An oil-filled cast housing has a window in its floor, under a turning cam. We need the piece that closes it, 200 a year.

Take the window's centre as datum. The window is 94 × 30 mm with R8 corners. Around it lies a flat seat, 119 × 61 mm with R6.5 corners, sunk 3.5 mm into the housing's underside. The seat has a gasket groove and eight M4 threads, 6 mm deep, at x ±17.5 and ±52.5, y ±24.5. A round nut room, Ø46, is centred 48 mm to the rear and cuts into the seat; keep out of it.

The underside stands on a bench, so nothing may project. Inside, the drain gutter's floor lies 8.5 mm above the underside and the cam's lowest point 11 mm above it. The window shouldn't hold a pool of old oil below the gutter. The only load is the gasket's squeeze.

The piece has to seal, stay above the bench and fill the window so that old oil runs to the drain. I mill it from S235 flat bar, because a plate and a raised boss then come in one piece without a pattern.

The plate is 118 × 60 × 3 mm, which leaves 0.5 mm to the bench in a 3.5 mm seat. Its boss is 5 mm high, so its top lies level with the gutter at 8.5 mm and 2.5 mm under the cam. At 93 × 29 mm it has 0.5 mm of room all round in the window.

The eight holes are countersunk for M4 screws. The heads need 2.5 mm of depth, so they end flush within the 3 mm plate. A round bay of radius 23 mm keeps the rear edge out of the nut room. The surface is blackened.

CAD program (build123d, mm):

```python
"""Housing cover."""

from build123d import *

EDGE = 0.5
SUMP_Z = 8.5
NUT_ROOM_D = 46
LID_Y = -48
WINDOW_L, WINDOW_W, WINDOW_R = 94, 30, 8
LID_L, LID_W, LID_R = 118, 60, 6
LID_T = 3
LID_SINK = 3.5
LID_BOSS = SUMP_Z - LID_SINK  # fills the window up to the gutter
LID_SCREWS = [(x, y) for x in (-52.5, -17.5, 17.5, 52.5) for y in (-24.5, 24.5)]  # the housing's threads for them end short of the oil
CLEAR = {2: 2.2, 3: 3.4, 4: 4.5, 5: 5.5, 6: 6.6, 8: 9}
SUNK_HEAD = 2.24  # ISO 10642, times the thread
CUT = Mode.SUBTRACT


def window_outline(wider=0):
    with BuildSketch() as window:
        RectangleRounded(WINDOW_L + 2 * wider, WINDOW_W + 2 * wider, WINDOW_R + wider)
    return window.sketch


def lid_outline():
    """Seen from below, so the rear lies toward -y; a bay clears the nut room."""
    with BuildSketch() as outline:
        RectangleRounded(LID_L, LID_W, LID_R)
        with Locations((0, LID_Y)):
            Circle(NUT_ROOM_D / 2, mode=CUT)
    return outline.sketch


with BuildPart() as cover:
    extrude(lid_outline(), LID_T)
    extrude(window_outline(-EDGE), -LID_BOSS)
    with Locations((0, 0, LID_T)), Locations(*LID_SCREWS):
        CounterSinkHole(CLEAR[4] / 2, SUNK_HEAD * 2, counter_sink_angle=90)

result = cover.part
```
